- Joins a robot's elbow to its forearm tube, and must open with a hand tool from outside.
- Datum: the plane where the two pieces meet. Each has a lip 67 mm across, 3.4 mm thick at the edge and 4.2 mm at a 61 mm neck.
- The necks leave a groove 12 mm wide between bodies 90 mm across.
- A rubber band stretches over the closed joint, on a seat 88 mm across.
- A spigot and a dowel already centre and clock the joint; this part only presses the lips together.
- Bending at the joint: up to 150 N m.
- The elbow's lip is cast aluminium and bears at most 110 N per mm of circumference.
- Two pieces to a joint, 400 a year.

150 N m tries to lift the lips with 150,000 / (π x 32²) = 47 N/mm, so the press has to lie between that and 110. Two like half rings with a V groove do it, each with one M5 screw seat and one M5 thread, so there is only one piece to make.

The flanks slope at 15°. At 2.5 N m a screw pulls about 2.5 kN, or 78 N/mm inward. With friction of 0.15 that becomes 78 / (2 x tan 23.5°) = 90 N/mm on the lips.

The halves are 11 mm wide in the 12 mm groove and keep 1.2 mm between their ends, so they close on the lips and not on each other. The groove's floor clears the lip's edge by 0.3 mm. Screw heads sit in pockets and stand about half a millimetre proud at one corner, which the rubber band takes up. I use 7075 because less than 3 mm of metal is left outside each screw hole. Blanks are laser-cut from plate, turned as whole rings and sawn in two with a 1.2 mm cut; then the pockets are milled, and the halves drilled and tapped.

CAD program (CadQuery, mm):

```python
"""Forearm clamp."""

import cadquery as cq

NECK_IN = 15.5
LIP_IN = 12.5
CLAMP_SCREW_IN = 7.5
LIP_TIP = 3.4
LIP_ROOT = 4.2
CLAMP_W, CLAMP_SPLIT, CLAMP_SEAT, CLAMP_POCKET, CLAMP_THREAD, BAND_T = 11, 1.2, 7.6, 9, 10, 2
FORE_BAND_R = 46
M8_HOLE = 9
PITCH = {2: 0.4, 3: 0.5, 4: 0.7, 5: 0.8, 6: 1, 8: 1.25}
CLEAR = {2: 2.2, 3: 3.4, 4: 4.5, 5: 5.5, 6: 6.6, 8: M8_HOLE}


def outline(points, plane="XZ"):
    """A closed sketch through the points; on the XZ plane it is the half section of a turned piece."""
    return cq.Workplane(plane).polyline(points).close()


def turned(points):
    return outline(points).revolve(360, (0, 0, 0), (0, 1, 0))


def core_drill(d):
    return round(d - PITCH[d] + 0.01, 1)


def tapped(d, depth):
    """A blind thread down from z = 0; the core hole goes two pitches further."""
    core, deep = core_drill(d) / 2, depth + 2 * PITCH[d]
    return turned([(0, 0), (d / 2, 0), (d / 2, -depth), (core, -depth), (core, -deep), (0, -deep - 0.36 * core)])


def clamp_groove(band_r):
    """One flank of the clamp's V, from the bore to the groove's floor."""
    slope = (LIP_ROOT - LIP_TIP) / (NECK_IN - LIP_IN)
    return [(band_r - NECK_IN + 0.5, LIP_ROOT - 0.5 * slope), (band_r - LIP_IN + 0.3, LIP_TIP - 0.3 * slope)]


band_r = FORE_BAND_R

flank, screw = clamp_groove(band_r), band_r - CLAMP_SCREW_IN
side = [(band_r - BAND_T, CLAMP_W / 2), (flank[0][0], CLAMP_W / 2), *flank]

half_space = (
    cq.Workplane("XZ", origin=(0, CLAMP_SPLIT / 2, 0))
    .rect(2 * band_r, 2 * CLAMP_W)
    .extrude(-band_r)
)
clearance = cq.Workplane("XZ", origin=(screw, 0, 0)).circle(CLEAR[5] / 2).extrude(-band_r)
pocket = (
    cq.Workplane("XZ", origin=(screw + 5, CLAMP_SEAT, 0))
    .slot2D(10 + CLAMP_POCKET, CLAMP_POCKET)
    .extrude(-band_r)
)
thread = (
    tapped(5, CLAMP_THREAD)
    .rotate((0, 0, 0), (1, 0, 0), 90)
    .translate((-screw, CLAMP_SPLIT / 2, 0))
)

half = (
    turned(side + [(r, -z) for r, z in side[::-1]])
    .intersect(half_space)
    .cut(clearance)
    .cut(pocket)
    .cut(thread)
)

result = half
```
